- Houses the drive pulley at one end of a linear axis. Datum: shaft axis and belt centre; x to the motor, y to the beam, z up.
- Beam face at y 38, 42 mm wide: M4 threads at x ±16, z ±13; 3 mm pins standing out 3 mm at x ±14.6, z −3.
- Pulley, 34 mm diameter, x −14.5 to 7.5, enters from −x. Its set screws, at x −10.5, need a 2 mm key from below.
- Bearing, 19 x 6 mm, at x 11 to 17.
- Belt, 10 mm wide, leaves toward +y at z ±13.75 to ±16.1.
- Side faces at x ±21. Left: cover with 36 mm spigot, M3 at y ±13, z ±18.5, 3 mm pin at y −21. Right: bracket with 16 mm spigot, M4 at y ±13, z ±7, pin at z 18.5.
- Buffer, 10 x 28 mm, at z 6.5, stands 10 mm out toward the beam; 0.8 kN.
- Belt load 355 N. Bed at z −23. 400 yearly.

The shaft's bearings and the motor bracket must share one axis. I mill the block from 6061-T6 bar and cut the 36 mm chamber, 19 mm bearing seat and 16 mm register in one set-up. Black anodising follows. The block is 62 x 42 x 46 mm.

On the cover side the pulley chamber stands in the way of long screws to the beam, so short M4x12 screws go into corner notches 9 mm deep. Each notch, with its head bay, gives 18 mm of length for a screw 16 mm long over its head. The 4.5 mm holes running on through the nose admit the screwdriver.

One hole for the beam's pins is round and the other is drawn out to 3.5 mm, so pin spacing cannot bind. The buffer is gripped in a 9.6 mm seat at its inner end, with a 12.5 mm bore round the rest so that it can bulge. A 3.5 mm hole from below reaches the set screws.

The part in CadQuery (millimetres):

```python
"""Drive block. Origin on the drive shaft's axis, in the belt's middle plane."""

import cadquery as cq

TAP_DRILL = {3: 2.5, 4: 3.3, 5: 4.2}
CLEARANCE = {3: 3.4, 4: 4.5, 5: 5.5}
DRILL_PAST = 2  # full drill diameter beyond a thread or a reamed length
EDGE, LEAD_IN, CORNER = 0.5, 0.3, 1
DOWEL_IN = 5
DOWEL_DRILL, DOWEL_PRESS, DOWEL_SLIP, DOWEL_SLIP_DEPTH, DOWEL_SLOT = 2.8, 2.98, 3.05, 4, 3.5
SET_SCREW_AT = -10.5
BEAM_W = 42
PORT_X = 16
PORT_Z = 13
PORT_CLEARANCE = 4.8  # ISO 273 coarse, for the scatter of the extruded ports
DOWEL_X = 14.6
DOWEL_Z = -3
BLOCK_H, BLOCK_NOSE, BEAM_START = 46, -24, 38
NOTCH_Y, NOTCH_DEPTH = (20, 32.5), 9
NOTCH_FLOOR = 7
NOTCH_SEAT = 34.5
NOTCH_R = 2.2
HEAD_BAY_DEPTH, HEAD_BAY_H = 3.5, 9  # takes the head while the screw is laid in from the side
CHAMBER_D, CHAMBER_FLOOR, REGISTER_D = 36, 10, 16
BELT_WAY, BELT_WAY_Z = (18, 8.2), (-13, 16)  # the upper mouth stands above the beam
BELT_WAY_DEPTH = 33
COVER_SCREWS, COVER_DOWEL_Y, COVER_THREAD = (26, 37), -21, 6.5
KEY_HOLE = 3.5  # lets a 2 mm key reach the pulley's set screws from below
BUFFER_L = 28
BUFFER_H = 10
BUFFER_Z = 6.5
BUFFER_SEAT, BUFFER_ROOM = (9.6, BUFFER_L - BUFFER_H), (12.5, 15)  # diameter, depth
BEARING_OUTSIDE, BEARING_WIDTH = 19, 6
RIGHT_SHOULDER = 11
JOURNAL_END = RIGHT_SHOULDER + BEARING_WIDTH
FOOT_SCREWS = (26, 14)
FOOT_DOWEL_Z = 18.5

# The drilled faces, each with its normal pointing into the block
COVER_FACE = cq.Plane((-BEAM_W / 2, 0, 0), (0, 1, 0), (1, 0, 0))
FOOT_FACE = cq.Plane((BEAM_W / 2, 0, 0), (0, -1, 0), (-1, 0, 0))
BEAM_FACE = cq.Plane((0, BEAM_START, 0), (1, 0, 0), (0, -1, 0))
UNDERSIDE = cq.Plane((0, 0, -BLOCK_H / 2), (1, 0, 0), (0, 0, 1))
CHAMBER_END = cq.Plane((CHAMBER_FLOOR, 0, 0), (0, 1, 0), (1, 0, 0))


def corners(a, b):
    """The four corners of a centred a x b pattern, in order round it."""
    return [(-a / 2, -b / 2), (a / 2, -b / 2), (a / 2, b / 2), (-a / 2, b / 2)]


PORTS = corners(2 * PORT_X, 2 * PORT_Z)
BEAM_DOWELS = [(-DOWEL_X, DOWEL_Z), (DOWEL_X, DOWEL_Z)]


def lead_in(part, face, points, d):
    """Chamfers the mouth of a hole at each point."""
    cone = cq.Solid.makeCone(d / 2 + LEAD_IN, d / 2, LEAD_IN)
    cones = cq.Workplane(face).pushPoints(points).eachpoint(lambda at: cone.moved(at), True)
    return part.cut(cones)


def bore(part, face, points, d, depth, chamfered=False):
    """A flat-bottomed hole under each point of a face."""
    part = part.cut(cq.Workplane(face).pushPoints(points).circle(d / 2).extrude(depth))
    return lead_in(part, face, points, d) if chamfered else part


def tapped_hole(part, face, points, size, depth):
    part = bore(part, face, points, TAP_DRILL[size], depth + DRILL_PAST)
    return bore(part, face, points, size, depth)


def dowel_hole(part, face, points, tight):
    d, depth = (DOWEL_PRESS, DOWEL_IN) if tight else (DOWEL_SLIP, DOWEL_SLIP_DEPTH)
    part = bore(part, face, points, DOWEL_DRILL, depth + DRILL_PAST)
    return bore(part, face, points, d, depth, chamfered=True)


def buffer_hole(part, face, points):
    part = bore(part, face, points, *BUFFER_SEAT)
    return bore(part, face, points, *BUFFER_ROOM, chamfered=True)


def pocket(y, z, width, height, centered=False):
    """A round-cornered cutter for the notches, from its low corner or about its centre."""
    return (
        cq.Workplane(origin=(0, y, z))
        .box(NOTCH_DEPTH, width, height, centered=(True, centered, centered))
        .edges("|X")
        .fillet(NOTCH_R)
    )


length = BEAM_START - BLOCK_NOSE
block = (
    cq.Workplane(origin=(0, BLOCK_NOSE + length / 2, 0))
    .box(BEAM_W, length, BLOCK_H)
    .edges("|X")
    .fillet(CORNER)
    .faces("|X")
    .edges()
    .chamfer(EDGE)
)

# Corner notches, each with a sunk seat for a screw's head and a bay opposite it
notches = (
    pocket(NOTCH_Y[0], NOTCH_FLOOR, NOTCH_Y[1] - NOTCH_Y[0], BLOCK_H / 2)
    .union(pocket(NOTCH_Y[0], NOTCH_FLOOR, NOTCH_SEAT - NOTCH_Y[0], 2 * (PORT_Z - NOTCH_FLOOR)))
    .union(pocket(NOTCH_Y[0], PORT_Z, 2 * HEAD_BAY_DEPTH, HEAD_BAY_H, centered=True))
)
notch_x = (BEAM_W - NOTCH_DEPTH) / 2
for x in (-notch_x, notch_x):
    block = block.cut(notches.translate((x, 0, 0)))
    block = block.cut(notches.mirror("XY").translate((x, 0, 0)))

# Pulley chamber, bearing seat and the bracket's register, bored in line
block = bore(block, COVER_FACE, [(0, 0)], CHAMBER_D, BEAM_W / 2 + CHAMBER_FLOOR, chamfered=True)
block = bore(block, CHAMBER_END, [(0, 0)], BEARING_OUTSIDE, JOURNAL_END - CHAMBER_FLOOR, chamfered=True)
block = bore(block, FOOT_FACE, [(0, 0)], REGISTER_D, BEAM_W / 2, chamfered=True)

# The openings for both strands
block = block.cut(
    cq.Workplane(BEAM_FACE)
    .pushPoints([(0, z) for z in BELT_WAY_Z])
    .slot2D(*BELT_WAY)
    .extrude(BELT_WAY_DEPTH)
)

# The screw holes run on through the nose as screwdriver holes
block = bore(block, BEAM_FACE, PORTS, PORT_CLEARANCE, BEAM_START - NOTCH_SEAT)
block = bore(block, BEAM_FACE, PORTS, CLEARANCE[4], length)

# The second dowel hole is drawn out, so that the pins' spacing can't bind
block = dowel_hole(block, BEAM_FACE, BEAM_DOWELS, tight=False)
block = block.cut(
    cq.Workplane(BEAM_FACE)
    .pushPoints([BEAM_DOWELS[1]])
    .slot2D(DOWEL_SLOT, DOWEL_SLIP)
    .extrude(DOWEL_SLIP_DEPTH)
)

block = buffer_hole(block, BEAM_FACE, [(0, BUFFER_Z)])
block = bore(block, UNDERSIDE, [(SET_SCREW_AT, 0)], KEY_HOLE, BLOCK_H / 2)
block = tapped_hole(block, COVER_FACE, corners(*COVER_SCREWS), 3, COVER_THREAD)
block = bore(block, FOOT_FACE, corners(*FOOT_SCREWS), 4, BEAM_W / 2 - CHAMBER_FLOOR)
block = dowel_hole(block, COVER_FACE, [(COVER_DOWEL_Y, 0)], tight=True)
block = dowel_hole(block, FOOT_FACE, [(0, FOOT_DOWEL_Z)], tight=True)

result = block
```
